Design the sliding jaw of an air gripper, 1,000 a year. Datum: midway between the two finger screws, on the outer face where fingers bolt on; y inward, x forward, z up.

- Fingers: 1/4-20 screws at x ±9.25; cheeks straddle an 18.5 mm tongue, its front at x 26, to y 24. Often changed.
- Guides: keys 17.94 mm wide on x 0, faces at z ±9.5; floors at z ±13.7; rear wall at x -16.2. The keys start at y 3 closed, 15.7 open.
- Drive: a crank fork on an 8 × 10 mm roller, on a 5 mm pin 18 long at x 20, y 42.85. The crank enters from behind; its hub is 20 mm across and 14.0 high, on a 12 mm sleeve that passes right through and shifts from y 36.5 to 49.2 at x 0.
- Room inward ends at y 62.5.

A jam puts 1.5 kN along y at x 50. Greased, dusty.

Fingers are changed often, so the threads must be steel, and the guides must be hard. 16MnCr5 gives both: case hardened on the guides, with threads and tongue left tough. The jaw is milled soft and then ground.

An H section, 27.34 mm high, runs on the floors with four ribs. Its 18 mm grooves take the keys. It is 60 mm long, inside the 62.5 mm, and keeps 44.3 mm on the keys when open.

From behind, a slot 14.3 mm high takes the crank's hub. Ahead of x 14 it narrows to 10.5 mm for the roller, which leaves 4 mm cheeks for the pressed pin. A 13 mm wide window, 12.7 mm longer than it is wide, clears the sleeve over the whole travel.

The tongue is ground for the first 24 mm, where a finger sits. A groove at its root, 3 mm wide, lets the wheel run out.

CAD program (FreeCAD, mm):

```python
"""Jaw. Tool face on y = 0, grooves centred on x = 0."""

import math

import FreeCAD as App
import Part
from FreeCAD import Vector

DRILL_POINT = 140
EDGE = 0.3
CHANNEL_T = 13.7
KEY_W = 18
GUIDE_PLAY = 0.06  # the key's hard coat takes up 0.025 of it
PIVOT_Y = 34
JAW_TRAVEL, SHORT_ARM = 12.7, 20
PIN_HOLE = 4.98
JAW_ROLLER_L = 10
CRANK_T = 9
HUB_FLANGE_T = 2.5
JAW_SPAN, JAW_BODY_W, NOSE_L, NOSE_T, WEB_T = 141, 32, 10, 18.5, 18.6
JAW_T = 2 * CHANNEL_T - GUIDE_PLAY
RIB_CHAMFER, GROOVE_R = 0.4, 0.5
NOSE_RELIEF_W, NOSE_RELIEF_DEPTH = 3, 0.6  # as wide as the smallest cutter that reaches past the rib
NOSE_GROUND_L = 24  # the nose is ground and relieved as far as a finger sits on it
FINGER_PITCH = 18.5
FINGER_TAP = dict(d=6.35, depth=10, drill=5.1, drilled=13, mouth=7.9)  # 1/4-20 UNC
JAW_L, JAW_FRONT_WALL, WINDOW_W = 60, 1.7, 13
JAW_SLOT_W, JAW_SLOT_Y, JAW_SLOT_R = CRANK_T + 2 * HUB_FLANGE_T + 0.3, 24, 1  # for the crank's hub
ROLLER_SLOT_W, ROLLER_SLOT_X = JAW_ROLLER_L + 0.5, 14  # narrower in the nose, to leave thick cheeks for the pin
ROLLER_SLOT_R = 0.5  # its corners clear the roller's rims
JAW_PIN_Y = JAW_SPAN / 2 - PIVOT_Y + JAW_TRAVEL / 2


def slot(length, width):
    """A slot face along y, centred on the origin; length is between the arcs' centres."""
    h, r = length / 2, width / 2
    a, b, c, d = Vector(r, -h, 0), Vector(r, h, 0), Vector(-r, h, 0), Vector(-r, -h, 0)
    return Part.Face(Part.Wire([
        Part.LineSegment(a, b).toShape(),
        Part.Arc(b, Vector(0, h + r, 0), c).toShape(),
        Part.LineSegment(c, d).toShape(),
        Part.Arc(d, Vector(0, -h - r, 0), a).toShape(),
    ]))


def blind(d, depth, drill, drilled, mouth, point=DRILL_POINT):
    """The room of a tapped or reamed hole that goes down from z = 0."""
    r, core = d / 2, drill / 2
    down = Vector(0, 0, -1)
    tip = core * math.tan(math.radians(90 - point / 2))
    return Part.makeCylinder(r, depth, Vector(), down).multiFuse([
        Part.makeCone(mouth / 2, r, mouth / 2 - r, Vector(), down),
        Part.makeCylinder(core, drilled, Vector(), down),
        Part.makeCone(core, 0, tip, Vector(0, 0, -drilled), down),
    ]).removeSplitter()


def jaw_slot(width, to_x, corner_r):
    """The room of a slot that is open to the jaw's rear and to its inner end."""
    room = slot(2 * (JAW_L - JAW_SLOT_Y), width).extrude(Vector(0, 0, -JAW_BODY_W - NOSE_L))
    room = room.makeFillet(corner_r, [e for e in room.Edges if abs(e.CenterOfMass.z) < 1e-4])
    return room.rotated(Vector(), Vector(0, 1, 0), 90).translated(Vector(to_x, JAW_L, 0))


def nose_relief():
    """The room of a groove along y, and of the cutter over it."""
    room = slot(2 * NOSE_GROUND_L, NOSE_RELIEF_W).extrude(Vector(0, 0, 4 * NOSE_RELIEF_DEPTH))
    room = room.translated(Vector(0, 0, -2 * NOSE_RELIEF_DEPTH))
    return room.makeFillet(GROOVE_R, [e for e in room.Edges if abs(e.CenterOfMass.z) > NOSE_RELIEF_DEPTH])


rib = JAW_BODY_W / 2
key, top, c = KEY_W / 2, JAW_T / 2, RIB_CHAMFER

# upper half of the section, from the nose to the inner end
upper = [
    (rib + NOSE_L, NOSE_T / 2 - c), (rib + NOSE_L - c, NOSE_T / 2), (rib, NOSE_T / 2),
    (rib, top - c), (rib - c, top), (key + c, top), (key, top - c), (key, WEB_T / 2),
    (-key, WEB_T / 2), (-key, top - c), (-key - c, top), (-rib + c, top), (-rib, top - c),
]
section = [Vector(x, 0, z) for x, z in upper] + [Vector(x, 0, -z) for x, z in reversed(upper)]
jaw = Part.Face(Part.makePolygon(section + section[:1])).extrude(Vector(0, JAW_L, 0))

corners = [Vector(x, JAW_L / 2, s * z)
           for x, z in ((-key, WEB_T / 2), (key, WEB_T / 2), (rib, NOSE_T / 2)) for s in (-1, 1)]
jaw = jaw.makeFillet(GROOVE_R, [e for e in jaw.Edges if any(e.CenterOfMass.isEqual(p, 1e-4) for p in corners)])

for s in (-1, 1):
    jaw = jaw.cut(nose_relief().translated(
        Vector(rib + NOSE_RELIEF_W / 2, 0, s * (NOSE_T / 2 + NOSE_RELIEF_DEPTH))))
jaw = jaw.cut(jaw_slot(JAW_SLOT_W, ROLLER_SLOT_X, JAW_SLOT_R))
jaw = jaw.cut(jaw_slot(ROLLER_SLOT_W, rib + NOSE_L - JAW_FRONT_WALL, ROLLER_SLOT_R))

# window for the pivot sleeve
window = slot(JAW_TRAVEL, WINDOW_W).extrude(Vector(0, 0, 2 * JAW_T))
jaw = jaw.cut(window.translated(Vector(0, JAW_PIN_Y, -JAW_T)))

# pin hole, countersunk on top
jaw = jaw.cut(Part.makeCylinder(PIN_HOLE / 2, JAW_T, Vector(SHORT_ARM, JAW_PIN_Y, -JAW_T / 2)))
jaw = jaw.cut(Part.makeCone(PIN_HOLE / 2, PIN_HOLE / 2 + EDGE, EDGE,
                            Vector(SHORT_ARM, JAW_PIN_Y, NOSE_T / 2 - EDGE)))

finger_hole = blind(**FINGER_TAP).rotated(Vector(), Vector(1, 0, 0), 90)
for s in (-1, 1):
    jaw = jaw.cut(finger_hole.translated(Vector(s * FINGER_PITCH / 2, 0, 0)))

result = jaw.removeSplitter()
Part.show(result)
```
